- Holds a drone's motor, with its controller housing, on the end of an arm; a spray drop and a lamp hang from the same piece.
- Datum: motor axis crossing arm axis, x outward, z up.
- Arm: 40 mm tube with 1 mm wall, ending at x = 36.
- Housing: 58 mm wide, seated at z = 23, four M3 screws at x = 30 and −18, y = ±25.5. Its leads enter the tube through an 18 mm hole at x = −38.
- Spray drop: seated at z = −35, M4 screws at (19, 5.5) and (−19, −5.5), with a 10 mm hose hole at x = 0.
- Lamp cap: on the end at x = 36, M3 screws at y = ±5.5, z = −29.
- Loads: 255 N thrust along z, 11 N·m about it. The thrust axis must stay upright.
- Spray, dust and vibration. 1,500 a year.

The tube is thin, so it must be gripped all round and over a good length. A ring with a flat flange on top and a lug below is one constant section: a 6061 extrusion, sawn to 86 mm. At 1,500 a year the die pays against milling each ring from solid.

The bore is 40.1 mm, so the clamp slides on. A 2 mm slit through the lug lets three M4 screws draw it shut.

The lamp's screws straddle that slit, and closing it would shift them. Two 1 mm cross cuts part the lower half into bands, and the outermost band has no clamp screw, so it stays as drilled.

Friction alone might let the motor creep round the tube. Two 4.1 mm holes on the sides, at x = 6, take blind rivets that fix the thrust axis once it is set. The flange is 3 mm thick and as wide as the housing.

The model, in CadQuery:

```python
"""Motor clamp."""

import math
import cadquery as cq

BOTH = (1, -1)
CLEAR = {3: 3.4, 4: 4.5}  # holes for screws to pass
RIVET_HOLE = 4.1
TUBE_D = 40
TUBE_PAST = 36
CLAMP_FROM, CLAMP_D, CLAMP_TOP, CLAMP_FOOT, LUG_W, SLIT = -50, 44, 23, -35, 20, 2
CLAMP_SCREWS, CLAMP_SCREW_Z, CLAMP_FLANGE = (-41, -11, 11), -28, 3
CLAMP_PLAY = 0.1  # slides on to the tube before its screws draw it shut
CLAMP_RIVET_X = 6  # a rivet on each side sets the thrust axis upright, and keeps it so
CLAMP_SEAMS, SEAM_W = (-28, 24), 1  # cross cuts part the clamp's lower half into bands
CASE_W = 58
CASE_SCREWS = [(x, y * 25.5) for x in (30, -18) for y in BOTH]
LEAD_HOLE_X = -38
LEAD_HOLE_D = 18
HOSE_HOLE_D = 10
LAMP_SCREWS = [(y * 5.5, -29) for y in BOTH]
DROP_SCREWS = [(19, 5.5), (-19, -5.5)]
PITCH = {3: 0.5, 4: 0.7}

LENGTH = TUBE_PAST - CLAMP_FROM


def block(x0, x1, y0, y1, z0, z1):
    return cq.Workplane("XY", origin=(x0, y0, z0)).box(x1 - x0, y1 - y0, z1 - z0, centered=False)


def drilled(plane, origin, points, d, depth):
    """Round holes at these points of a plane; a negative depth runs against its normal."""
    return cq.Workplane(plane, origin=origin).pushPoints(points).circle(d / 2).extrude(depth)


flange = block(CLAMP_FROM, TUBE_PAST, -CASE_W / 2, CASE_W / 2, CLAMP_TOP - CLAMP_FLANGE, CLAMP_TOP)
lug = block(CLAMP_FROM, TUBE_PAST, -LUG_W / 2, LUG_W / 2, CLAMP_FOOT, CLAMP_FOOT + 20)

body = (
    cq.Workplane("YZ", origin=(CLAMP_FROM, 0, 0))
    .circle(CLAMP_D / 2)
    .extrude(LENGTH)
    .union(flange.edges("|X").fillet(0.5))
    .union(lug.edges("|X").fillet(0.5))
)

# the inner corners where the flange and the lug meet the round
body = (
    body.edges("|X")
    .filter(lambda e: abs(math.hypot(e.Center().y, e.Center().z) - CLAMP_D / 2) < 0.01 and abs(e.Center().z) > 5)
    .fillet(2)
)

body = body.cut(drilled("YZ", (CLAMP_FROM, 0, 0), [(0, 0)], TUBE_D + CLAMP_PLAY, LENGTH))
body = body.cut(block(CLAMP_FROM, TUBE_PAST, -SLIT / 2, SLIT / 2, CLAMP_FOOT, 0))
for x in CLAMP_SEAMS:
    body = body.cut(block(x - SEAM_W / 2, x + SEAM_W / 2, -CLAMP_D, CLAMP_D, CLAMP_FOOT, 0))

top, foot, end = (0, 0, CLAMP_TOP), (0, 0, CLAMP_FOOT), (TUBE_PAST, 0, 0)
clamp_screws = [(x, CLAMP_SCREW_Z) for x in CLAMP_SCREWS]

body = body.cut(drilled("XY", top, [(LEAD_HOLE_X, 0)], LEAD_HOLE_D, -10))
body = body.cut(drilled("XY", foot, [(0, 0)], HOSE_HOLE_D, 19))
for s in BOTH:
    body = body.cut(drilled("XZ", (0, s * CLAMP_D / 2, 0), [(CLAMP_RIVET_X, 0)], RIVET_HOLE, s * 5))
body = body.cut(drilled("XY", top, CASE_SCREWS, CLEAR[3], -5))

# clamp screws pass one half of the lug and thread into the other
body = body.cut(drilled("XZ", (0, LUG_W / 2, 0), clamp_screws, CLEAR[4], LUG_W / 2 - 0.6))
body = body.cut(drilled("XZ", (0, -LUG_W / 2, 0), clamp_screws, 4, -(LUG_W / 2 + 2)))

# blind threaded holes, each with its core drilled deeper
body = body.cut(drilled("XY", foot, DROP_SCREWS, 4, 8))
body = body.cut(drilled("XY", foot, DROP_SCREWS, 4 - PITCH[4], 11))
body = body.cut(drilled("YZ", end, LAMP_SCREWS, 3, -7))
body = body.cut(drilled("YZ", end, LAMP_SCREWS, 3 - PITCH[3], -10))

result = body
```
